The user sets how fast molten wax leaves a nozzle by turning a wheel under the dispenser's nose. This part carries the wheel's turn to the wax passage.

- Datum: the nose's underside, on the screw's axis; z up, mm.
- The passage is a 4 mm bore that crosses the axis at z = 17.5.
- The valve block has, from below: an O-ring 8 x 1.5 at z = 5.5 to 7.5; a hole of 8.2 up to a shoulder at z = 12.25; then an M6 x 0.75 thread up to z = 21.5.
- A keeper 1.2 thick lies under z = 0, with a 6.4 hole. It is fitted after the screw.
- The wheel is 6 thick, with a bore of 6.2 and a set screw. It must not touch the keeper, nor go below z = -22.
- Both ends of travel need a firm stop, and the setting must hold by itself.
- Wax up to 99 °C; torque 45 N mm; 300 a year.

One shank does three jobs. It is 8 across and 8.5 long, between the keeper at z = 0 and the block's shoulder at 12.25. That leaves 12.25 - 8.5 = 3.75 of travel with a stop at each end, and the 0.75 pitch spreads it over five turns. All the way the shank stays in the O-ring, which keeps wax in and holds the setting by friction.

The M6 end is the plug. Open, its tip is at 16.5, 1 into the bore, so 3 of the 4 stay free. Shut, it reaches 20.25, which is 0.75 past the bore's far side. It only throttles; wax can still creep along the thread.

A neck of 4.8 between shank and thread gives the threading tool room to run out.

The stem is 6 across and 11.5 long: 6 for the wheel, 3.75 for travel, 1.2 for the keeper and 0.55 of air.

303 stainless is turned, threaded and parted off in one set-up, then passivated.

CAD program (FreeCAD, mm):

```python
"""Flow screw. The flow screw: its M6 x 0.75 plug crosses the bore. Its shank runs in the O-ring, and stops on the block above and on the keeper below."""

import FreeCAD as App
import Part
from FreeCAD import Vector

THROTTLE_D = 6
THROTTLE_L = 16.5
THROTTLE_NECK = 4.8
SHANK_D = 8
SHANK_L = 8.5
STEM_D = 6
STEM_L = 11.5


def chamfer_top(shape, size):
    top = shape.BoundBox.ZMax
    edges = [e for e in shape.Edges if abs(e.CenterOfMass.z - top) < 0.01]
    return shape.makeChamfer(size, edges)


shank = chamfer_top(Part.makeCylinder(SHANK_D / 2, SHANK_L), 0.5)
neck = Part.makeCylinder(THROTTLE_NECK / 2, 2, Vector(0, 0, SHANK_L))
throttle = Part.makeCylinder(THROTTLE_D / 2, THROTTLE_L - SHANK_L - 2, Vector(0, 0, SHANK_L + 2))
throttle = chamfer_top(throttle, 0.5)
stem = Part.makeCylinder(STEM_D / 2, STEM_L, Vector(0, 0, -STEM_L))

result = shank.multiFuse([neck, throttle, stem]).removeSplitter()
Part.show(result)
```
